One small stud does two jobs in a circuit breaker, each in a 6 mm hole in 3 mm sheet, so 3,000 are needed a year. On the tilting trip plate a domed push-button stem presses on its end with about 40 N; the stem starts 5.5 mm off the sheet, has 6 mm of stroke, and touches from 4.8 mm above the stud's axis down to about its middle as the plate swings. On the interlock slide its side holds down a microswitch plunger, 3.2 mm wide and centred 1.75 mm off the sheet, whose pressed tip must lie 6 mm from the stud's axis; behind that sheet there is only 0.4 mm of room.

Both jobs can share one turned stud: a 12 mm head on a 6 mm seat. I make it from free-cutting steel bar and zinc plate it.

The head's radius is the 6 mm that the microswitch asks for. It also suits the button, whose stem first touches 4.8 mm off centre; with its broken edge, the head is flat out to 5.6 mm. A 9 mm head would be met only on its edge at the start of the push.

The head stands 4.7 mm off the sheet. That leaves the button about 0.8 mm of free play, so it does not lean on the latched plate, and most of its 6 mm stroke is left for tripping. On the slide the same height covers the plunger's full width, which ends 3.35 mm off the sheet.

The seat is 0.03 mm oversize for a press fit, and 3 mm long, so nothing stands out behind. The head's shoulder takes the button's push.

CAD program (build123d, mm):

```python
"""Trip stud."""

import math
from build123d import *

PRESS = 0.03
STRAP_T = 3  # thickness of the trip plate and the slide, and so the seat's length
TRIP_STUD_D = 12
TRIP_STUD_H = 4.7


def outline(*corners):
    """A face through corners (x, y) or (x, y, radius)."""
    points, ends, edges = [Vector(*c[:2]) for c in corners], [], []
    for k, corner in enumerate(corners):
        here = points[k]
        if len(corner) < 3 or not corner[2]:
            ends.append((here, None, here))
            continue
        back, on = (points[k - 1] - here).normalized(), (points[(k + 1) % len(points)] - here).normalized()
        half = math.radians(back.get_angle(on)) / 2
        run = corner[2] / math.tan(half)
        ends.append((here + back * run, here + (back + on).normalized() * corner[2] * (1 / math.sin(half) - 1), here + on * run))
    for k, (first, middle, last) in enumerate(ends):
        if (first - ends[k - 1][2]).length > 1e-6:
            edges.append(Edge.make_line(ends[k - 1][2], first))
        if middle is not None:
            edges.append(Edge.make_three_point_arc(first, middle, last))
    face = Face(Wire(edges))
    return face if face.normal_at().Z > 0 else -face


def half_section(*corners):
    """The half section (r, z) of a round piece."""
    return Plane.XZ * outline(*corners)


def stepped(start, *steps, edge=0.5):
    """The half section of a shaft from z = start through steps (diameter, to z), with its ends broken."""
    corners, z = [], start
    for d, to in steps:
        corners += [(d / 2, z), (d / 2, to)]
        z = to
    if edge:
        (r0, _), (r1, _) = corners[0], corners[-1]
        corners = [(r0 - edge, start), (r0, start + edge), *corners[1:-1], (r1, z - edge), (r1 - edge, z)]
    return half_section((0, start), *corners, (0, z))


with BuildPart() as stud:
    revolve(stepped(-STRAP_T, (6 + PRESS, 0), (TRIP_STUD_D, TRIP_STUD_H), edge=0.4), Axis.Z)

result = stud.part
```
